A toy quadcopter's hollow folding arm needs its top half, which closes over the motor and its leads and gives the fold its two resting places, 120° apart. Take x from the hinge toward the rotor axis at 16.4 mm, and heights from the ground. The lower half meets it at 18.6 with a 5.3 mm sleeve round the hinge up to 22.9, a 1.26 mm hole at (7.5, −1.1), and a strap outside the motor, 4.55 mm from the rotor axis, with a window 3 mm wide up to 20.6. The 6 mm motor can ends at 26.0 and gives off 1.8 W; a propeller hub turns above 28.2. A sprung nose of 0.5 mm radius rests 3.4 mm from the hinge, at 203° from the open arm and from 21.85 up; the arm is lowered past it. Two 0.5 mm leads leave upward at the hinge. Make 800,000 a year.

It snaps on once and is seldom opened, so it needs no screws: a tooth 2.8 mm wide catches 0.32 mm under the strap, and a 1.3 mm peg presses into its hole about halfway along the arm. ABS suits both, and the half moulds in one straight pull.

The pod's lid ends at 27.6, 0.6 mm under the hub. Five ribs grip the can, and their steps leave 0.3 mm above it, so a long can doesn't hold the pod open. Five vents under the lid let the heat out. They are open to the top, where the mould can form them.

Round the hinge stands a collar of 4 mm radius, up to 22.6, with two wide 120° notches that the nose can ride out of dry. The one for the open arm runs down the whole root, so the arm can pass the nose as it is lowered. A 1.6 mm slot in the roof, open to the sleeve's hole, lets the leads drop in from the side.

CAD program (CadQuery, mm):

```python
"""Arm upper."""

import math
import cadquery as cq

ROTOR_XY = 30
HINGE_XY = 18.4
ARM_LENGTH = (ROTOR_XY - HINGE_XY) * math.sqrt(2)
FOLD = 120
WALL = 1
DRAFT = 1
RIB_DRAFT = 0.6
SHUT_OFF = 3  # the taper of faces on which the mould's steel shuts on steel
LEAD_IN = 0.3
SEAM_Z = 18.6
SEAM_BREAK = 0.12
SLEEVE_D = 5.3
SLEEVE_PLAY = 0.1  # in the arm's upper half
CAM_R = 4  # the collar on the root, on which the detent rides
CAM_TOP = 22.6
DETENT_AT = 203  # round the hinge, from the open arm
DETENT_NOSE_R = 0.5
DETENT_TIP = 3.4  # from the hinge to the nose of the unbent rib
DETENT_PRELOAD = 0.3  # how far the rib stays bent with the arm on a stop; the hinge's play takes 0.1 of it
NOTCH_APEX = 3.35  # from the hinge
NOTCH_ANGLE = 120  # between its flanks; so wide that the nose rides out of it dry
NOTCH_ROUND = 0.45
ARM_WIDTH = 5.8
ARM_HALF_DEPTH = 3.1
ARM_ROUND = 0.4
ARM_BLEND = 0.8  # from the beam into the pod
ROOT_R = 4.1
PEG_AT = (7.5, -1.1)
PEG_D = 1.3
PEG_LENGTH = 1.6
LEAD_GROOVE = (3.2, 1.2)  # outer radius, and depth in each half; the leads lie in it one over the other, round the sleeve
LEAD_SLOT_AT = 122  # in the roof of the root, outside the sleeve
LEAD_SLOT_WIDTH = 1.6
POD_R = 4.3
POD_TOP = 27.6
POD_TOP_R = 3.85
POD_TOP_ROUND = 0.6
POD_BORE_R = 3.38  # at the seam
SHAFT_HOLE_D = 2.8
POD_WINDOWS = 5
VENT_WIDTH = 2.7
VENT_SILL = 24.4
VENT_R = 2.9
VENT_ROUND = 0.5
GRIP_RIB = 1.05
MOTOR_END_ROOM = 0.3  # over the can, so that a long one cannot hold the pod open
SEAT_D = 5.95  # between the grip ribs
STRAP_R = (4.55, 5.55)
STRAP_WINDOW_TOP = 20.6
TOOTH_WIDTH = 2.8
TOOTH_CATCH = 0.32
TOOTH_PLAY = 0.15  # under the strap
MOTOR_L = 17
MOTOR_Z = 9
ARM_TOP = SEAM_Z + ARM_HALF_DEPTH
TOOTH_REACH = STRAP_R[0] + TOOTH_CATCH
TOOTH_TOP = STRAP_WINDOW_TOP - TOOTH_PLAY
NOTCH_FLANK = math.radians(NOTCH_ANGLE / 2)
NOTCH_ASIDE = ((DETENT_TIP + DETENT_NOSE_R + DETENT_PRELOAD - NOTCH_APEX) * math.sin(NOTCH_FLANK) - DETENT_NOSE_R) / math.cos(NOTCH_FLANK)
MOTOR_TOP = MOTOR_Z + MOTOR_L
LEAN = math.tan(math.radians(DRAFT))
RIB_LEAN = math.tan(math.radians(RIB_DRAFT))
SHUT_LEAN = math.tan(math.radians(SHUT_OFF))
POD = (ARM_LENGTH, 0, 0)


def turned(profile, arc=360):
    """A solid of revolution about z from (radius, z) corners."""
    return cq.Workplane("XZ").polyline(profile).close().revolve(arc, (0, 0, 0), (0, 1, 0))


def pin(d, z0, z1, lead=0.0, draft=RIB_DRAFT):
    """A round post of diameter d at z0 that narrows toward z1, where it may end in a lead-in."""
    way, r = math.copysign(1, z1 - z0), d / 2 - abs(z1 - z0) * math.tan(math.radians(draft))
    tip = [(r, z1 - way * lead), (r - lead, z1)] if lead else [(r, z1)]
    return turned([(0, z0), (d / 2, z0), *tip, (0, z1)])


def block(x0, x1, y0, y1, z0, z1, draft=RIB_DRAFT):
    """A rib or a pocket that has these sizes at z0 and narrows toward z1."""
    less = 2 * abs(z1 - z0) * math.tan(math.radians(draft))
    return (
        cq.Workplane("XY", origin=((x0 + x1) / 2, (y0 + y1) / 2, z0))
        .rect(abs(x1 - x0), abs(y1 - y0))
        .workplane(offset=z1 - z0)
        .rect(abs(x1 - x0) - less, abs(y1 - y0) - less)
        .loft(ruled=True)
    )


def beam():
    """Root and beam above the seam."""
    return (
        pin(2 * ROOT_R, SEAM_Z, ARM_TOP, draft=DRAFT)
        .union(block(0, ARM_LENGTH, -ARM_WIDTH / 2, ARM_WIDTH / 2, SEAM_Z, ARM_TOP, DRAFT))
        .edges(">Z")
        .filter(lambda e: e.Center().x < ARM_LENGTH - 1)
        .fillet(ARM_ROUND)
    )


def channel():
    """The room in the upper half of the beam."""
    half = ARM_WIDTH / 2 - WALL + LEAN
    return block(0, ARM_LENGTH, -half, half, SEAM_Z - 1, ARM_TOP - WALL, DRAFT)


def lead_groove():
    """Open toward the seam, in the root's upper half. It takes the leads from the beam round the sleeve to the slot."""
    r, depth = LEAD_GROOVE
    inner = SLEEVE_D / 2 - 0.1
    return turned([(inner, SEAM_Z), (inner, SEAM_Z + depth), (r - LEAN * depth, SEAM_Z + depth), (r, SEAM_Z)], LEAD_SLOT_AT + 10)


def lead_slot():
    """Open toward the sleeve's wide hole, through which the leads are dropped before the upper half goes on."""
    slot = block(0, LEAD_GROOVE[0] + 0.05, -LEAD_SLOT_WIDTH / 2, LEAD_SLOT_WIDTH / 2, SEAM_Z, CAM_TOP)
    return slot.rotate((0, 0, 0), (0, 0, 1), LEAD_SLOT_AT)


def pod_cap():
    """The upper pod, which narrows above the vents' sill."""
    profile = [(0, SEAM_Z), (POD_R, SEAM_Z), (POD_R - RIB_LEAN * (VENT_SILL - SEAM_Z), VENT_SILL - 0.3), (POD_TOP_R, POD_TOP), (0, POD_TOP)]
    return turned(profile).faces(">Z").edges().fillet(POD_TOP_ROUND).translate(POD)


def cap_room():
    """The room in the upper pod. Behind the vents it tapers, and there the cavity's steel shuts on the core."""
    r, sill, lid = POD_BORE_R, VENT_SILL - 0.3, POD_TOP - WALL
    narrow = r - RIB_LEAN * (sill - SEAM_Z)
    profile = [(0, SEAM_Z - 1), (r + RIB_LEAN, SEAM_Z - 1), (narrow, sill), (narrow - 2 * SHUT_LEAN * (lid - sill), lid), (0, lid)]
    return turned(profile).translate(POD)


def round_pod(shape, first=0.0):
    ring = cq.Workplane("XY")
    for k in range(POD_WINDOWS):
        ring = ring.add(shape.rotate((0, 0, 0), (0, 0, 1), first + 360 * k / POD_WINDOWS).translate(POD))
    return ring


def pod_vents():
    """Five small windows under the lid, open to the top so that the cavity forms them."""
    vent = (
        block(0, POD_R + 1, -VENT_WIDTH / 2 - 0.05, VENT_WIDTH / 2 + 0.05, POD_TOP + 1, VENT_SILL)
        .faces("<Z")
        .edges("|X")
        .fillet(VENT_ROUND)
        .cut(pin(2 * VENT_R, VENT_SILL - 1, POD_TOP + 2))
    )
    return round_pod(vent, 180)


def grip_ribs():
    """Five ribs without draft that press on the can, each with a lead-in at the seam and a step."""
    grip, out, step = SEAT_D / 2, POD_BORE_R + 0.1, MOTOR_TOP + MOTOR_END_ROOM
    steps = [(grip, step), (SHAFT_HOLE_D / 2 + 0.55, step), (SHAFT_HOLE_D / 2 + 0.5, POD_TOP - 0.6), (out, POD_TOP - 0.6)]
    rib = turned([(out, SEAM_Z), (grip + LEAD_IN, SEAM_Z), (grip, SEAM_Z + 1), *steps]).intersect(
        block(1, POD_R, -GRIP_RIB / 2, GRIP_RIB / 2, POD_TOP, SEAM_Z)
    )
    return round_pod(rib)


def detent_notch(angle, aside, z0, z1):
    """A shallow groove down the root. Set aside from the nose, it keeps the nose on one flank, which pushes the arm against its stop."""
    reach = 2
    spread = reach * math.tan(NOTCH_FLANK)
    tangent = NOTCH_ROUND / math.tan(NOTCH_FLANK)  # from the apex along a flank to the round
    dx, dy = tangent * math.cos(NOTCH_FLANK), tangent * math.sin(NOTCH_FLANK)
    sections = []
    for z in (z0, z1):
        apex = NOTCH_APEX + 1.6 * RIB_LEAN * (ARM_HALF_DEPTH + 1 - abs(z - SEAM_Z))
        sections.append(
            cq.Workplane("XY", origin=(0, 0, z))
            .moveTo(apex + reach, aside + spread)
            .lineTo(apex + dx, aside + dy)
            .threePointArc((apex + NOTCH_ROUND / math.sin(NOTCH_FLANK) - NOTCH_ROUND, aside), (apex + dx, aside - dy))
            .lineTo(apex + reach, aside - spread)
            .close()
            .val()
        )
    groove = cq.Workplane(obj=cq.Solid.makeLoft(sections, True))
    return groove.rotate((0, 0, 0), (0, 0, 1), angle)


def tooth_span():
    """Trims the tooth to its width; the core's steel rises under the ramp between the same two faces."""
    return block(POD_R - WALL, POD_R + 2, -TOOTH_WIDTH / 2, TOOTH_WIDTH / 2, SEAM_Z, ARM_TOP, SHUT_OFF)


def arm_half(pod, room):
    """Beam and pod as one hollow shell, with the edge broken along the seam."""
    hollow = channel().cut(pin(2 * POD_R + 0.1, ARM_TOP, SEAM_Z - 1).translate(POD))
    return (
        beam()
        .union(pod)
        .edges("%CIRCLE")
        .filter(lambda e: abs(e.Center().z - ARM_TOP) < 0.01 and e.Center().x > ARM_LENGTH / 2)
        .fillet(ARM_BLEND)
        .edges("<Z")
        .chamfer(SEAM_BREAK)
        .cut(hollow)
        .cut(room)
    )


tooth = turned(
    [(POD_R - 0.3, SEAM_Z), (POD_R - 0.15, SEAM_Z), (TOOTH_REACH, TOOTH_TOP - 0.4), (TOOTH_REACH, TOOTH_TOP), (POD_R - 0.3, TOOTH_TOP)]
).intersect(tooth_span())
arm = (
    arm_half(pod_cap(), cap_room())
    .cut(pod_vents())
    .union(grip_ribs())
    .cut(pin(SHAFT_HOLE_D, MOTOR_TOP, POD_TOP + 1, draft=0).translate(POD))
    .union(tooth.translate(POD))
    .union(pin(PEG_D + 0.8, ARM_TOP - WALL, SEAM_Z).translate((*PEG_AT, 0)))
    .union(pin(PEG_D, SEAM_Z, SEAM_Z - PEG_LENGTH, LEAD_IN, 0).translate((*PEG_AT, 0)))
    .union(pin(2 * CAM_R, ARM_TOP - WALL / 2, CAM_TOP))
    .cut(pin(SLEEVE_D + SLEEVE_PLAY, SEAM_Z, CAM_TOP))
    .cut(lead_groove())
    .cut(lead_slot())
    .cut(detent_notch(DETENT_AT, NOTCH_ASIDE, CAM_TOP + 0.1, SEAM_Z))
    .cut(detent_notch(DETENT_AT - FOLD, -NOTCH_ASIDE, CAM_TOP + 0.1, ARM_TOP))
)

result = arm
```
